To take a breaker off its rail, the installer pushes a slide at its end toward the rail. The slide lifts a sprung catch and must hold it up until pulled back by hand. The push may be 15 N at most.

Datum: the resting catch's tooth; "ahead" is away from the rail.
- Catch: must rise at least 2 mm. Its spring then presses with about 4.4 N. Its neck is 5 mm wide, its toothed head 11.2.
- Groove in the case: 3.6 to 4.95 above the tooth, 12 wide, and 15.8 wide near its mouth, 38.2 ahead, where the case steps back.
- Slot through the groove's roof: 8 wide from 8.7 ahead to the mouth, but 10.8 wide from 10.25 to 16.2 ahead.
- Wire opening: 8 x 8 mm, from 16.2 to 24.2 ahead. It must stay free in both positions.
- A setting key enters 10.2 ahead, with the slide at rest.
- Outer limits: 5.9 above, 44.2 ahead, 17.8 wide; floor 1.1 below.

Indoor use. Each breaker has six, 3,000,000 a year.

Push and lift are at right angles, so the slide ends in two wedges, one on each side of the catch's neck. At 40 degrees, with friction of about 0.25, the last of the lift takes 4.4 x tan(40° + 14°) = 6 N, or about 11 N with friction in the guides too.

The catch rises 2.4 mm over a crest, then drops 0.2 into a detent after 3.3 mm of travel. So it stays up at 2.2 without a hand on it.

The body is a 1 mm plate, 11.6 wide, in the groove. A window 13 mm long leaves the wire free over the whole travel, since 8 + 3.3 = 11.3. A second window lets the key in. The bridge between them is raised to the case's surface.

The front widens into 15.4 mm wings and a 17.2 mm head. Its lip stands 3.3 mm off the case's step: it stops the push and gives a nail something to pull.

Glass-filled nylon, moulded, keeps so thin a plate stiff. The wedges' sides are drafted by 3 degrees.

CAD program (CadQuery, mm):

```python
"""Release slide. Pushed toward the rail, it lifts the catch and clicks into a detent; drawn off that by its lip, it springs back.

X runs ahead from the rail and Y up from the rail's middle; the resting catch's tooth is at CATCH_TOOTH, not at the origin.
"""

import math
import cadquery as cq

HEIGHT = 90
TOP = HEIGHT / 2
BACK = -5.5
SHOULDER = 44
END_STEP = 38
DRAFT = 0.5
SHUT_OFF = 3
PLAY = 0.15
SLIP = 0.1
MOUTH_W, MOUTH_X, PORT_X = 8, (16, 24), (8.5, 13.5)  # comb terminal: pins to 5 x 1.5, or wire to 35 mm2 (IEC 60228, 7.9 across)
SLIDE_Y, SLIDE_HEAD_W, BRIDGE_W, SLIDE_WINDOW = 42.9, 17.2, 10.4, 29
SLIDE_T, SLIDE_W, WING_W, SLIDE_TRAVEL = 1, 11.6, 15.4, 3.3
WEDGE, WEDGE_BED, WEDGE_Z, DETENT, TAIL_X = 40, 38, 2.8, 0.2, (3.4, 4.5)
CATCH_LIFT = 2.4
CATCH_TOOTH = (-0.2, 39.1)


def wedge(lift):
    """The point of the slide's ramp that lifts the catch so far."""
    return (CATCH_TOOTH[0] + lift / math.tan(math.radians(WEDGE)), CATCH_TOOTH[1] + lift)


def layer(start, end, x0, x1, width, z=0, taper=DRAFT):
    """A rectangle at height start, extruded to end; it narrows on the way by the draft."""
    plane = cq.Plane(origin=(0, start, z), xDir=(1, 0, 0), normal=(0, end - start, 0))
    return (
        cq.Workplane(plane)
        .center((x0 + x1) / 2, 0)
        .rect(x1 - x0, width)
        .extrude(abs(end - start), taper=taper)
    )


def slide_tail():  # a wall across the slide, and a block for a wedge on each side of the catch's neck
    bed = WEDGE_BED + SLIP
    tail = layer(SLIDE_Y, bed, TAIL_X[0] + SLIP, TAIL_X[1], SLIDE_W)
    block_w = SLIDE_W / 2 - WEDGE_Z
    for way in (1, -1):
        z = way * (WEDGE_Z + block_w / 2)
        tail = tail.union(
            layer(SLIDE_Y, bed, wedge(-SLIP - PLAY)[0], sum(TAIL_X) / 2, block_w, z, SHUT_OFF)
        )
    return tail


def slide_plate():
    top = SLIDE_Y + SLIDE_T
    plate = layer(SLIDE_Y, top, TAIL_X[0], END_STEP + 1, SLIDE_W).union(
        layer(SLIDE_Y, top, END_STEP, SHOULDER - 1, WING_W)
    )
    flare = SLIDE_T * math.tan(math.radians(DRAFT))  # the windows widen upward
    for x0, x1 in ((TAIL_X[1], PORT_X[1]), (MOUTH_X[0], SLIDE_WINDOW)):
        plate = plate.cut(
            layer(top, SLIDE_Y, x0 - flare, x1 + flare, MOUTH_W + 2 * SLIP + 2 * flare)
        )
    return plate


# ramp, crest and detent
notch = (CATCH_TOOTH[0] + SLIDE_TRAVEL, CATCH_TOOTH[1] + CATCH_LIFT - DETENT)
ramp = (
    cq.Workplane("XY")
    .polyline([
        wedge(-1),
        wedge(CATCH_LIFT),
        notch,
        (TAIL_X[0], notch[1]),
        (TAIL_X[0], SLIDE_Y),
        (BACK, SLIDE_Y),
    ])
    .close()
    .extrude(SLIDE_W, both=True)
)

slide = (
    slide_tail()
    .cut(ramp)
    .union(slide_plate())
    .union(layer(SLIDE_Y, TOP, PORT_X[1], MOUTH_X[0], BRIDGE_W))
    .union(layer(SLIDE_Y, TOP, END_STEP + SLIDE_TRAVEL, SHOULDER, SLIDE_HEAD_W))
    .faces(">Y")
    .edges(">X")
    .fillet(0.5)
)

result = slide
```
